Four legs carry the fixture table of a laser welding station. The table must not move against the arm beside it.
- The floor plate's top and the underside of the table's top plate are 354 mm apart.
- A steel plug, made to suit the leg, closes the lower end and takes the bolt from below. Its rim fills 5 mm of that height.
- The upper end is welded to the top plate. The leg's centre lies 37 mm from the inner faces of two skirts, and 59 mm from the top plate's nearest 22 mm clamping holes, whose bolts need room below. Each skirt has such holes too, whose bolts need room behind: two lie 12 mm to one side of the leg's centre, and one 23 mm to the other.
- Load: up to 2,300 N down on one leg, when a 200 kg jig stands at a corner, and a quarter of a 500 N sideways shove.
- Weld spatter falls on it.
- 1,200 a year.

Stiffness against the shove decides this piece; the weight hardly matters. A round S235 tube, 63.5 mm across with a 4 mm wall, is equally stiff in every direction and welds easily to the plate. It is a stock size; 64 x 4 mm is not, and would have to be specially made for a leg that is only sawn. The plug's designer is asked for a 63.5 mm rim and, to enter the tube's 55.5 mm bore, a 54.9 mm shank.

At 2,300 N its 748 mm² see 3 MPa. For the shove, take the foot as free to tilt: 125 N on 354 mm bends the leg 0.03 mm, and a firmly bolted foot gives less.

The tube is sawn square to 349 mm, which with the plug's 5 mm rim makes up the height. There is nothing else to machine, since the plug holds the thread. A 31.75 mm radius leaves 5 mm to the skirts and 16 mm to the edge of the top plate's nearest clamping holes. Behind three holes in each of the two skirts, though, it leaves only 5 to 8 mm, too little for a clamping bolt. The skirts' designer is therefore asked to leave out these six holes, and the same six at each of the other legs, 24 in all: the last hole of each row, at both ends of every skirt. Nothing can then be clamped to the skirts right at the table's corners. The leg is phosphated with the welded table, because paint would burn under spatter.

The model, in FreeCAD, shows the tube alone, without plug or skirts:

```python
"""Leg."""

import FreeCAD as App
import Part
from FreeCAD import Vector

FLOOR_PLATE_Z = 75
PLATE_T = 15
FLOOR_TOP = FLOOR_PLATE_Z + PLATE_T
TABLE_Z = 455
TOP_T = 11
LEG_R = 31.75  # stock tube, 63.5 x 4
LEG_WALL = 4
LEG_H = TABLE_Z - TOP_T - FLOOR_TOP

base = Vector(0, 0, 5)
outer = Part.makeCylinder(LEG_R, LEG_H - base.z, base)
inner = Part.makeCylinder(LEG_R - LEG_WALL, LEG_H - base.z, base)

result = outer.cut(inner)
Part.show(result)
```
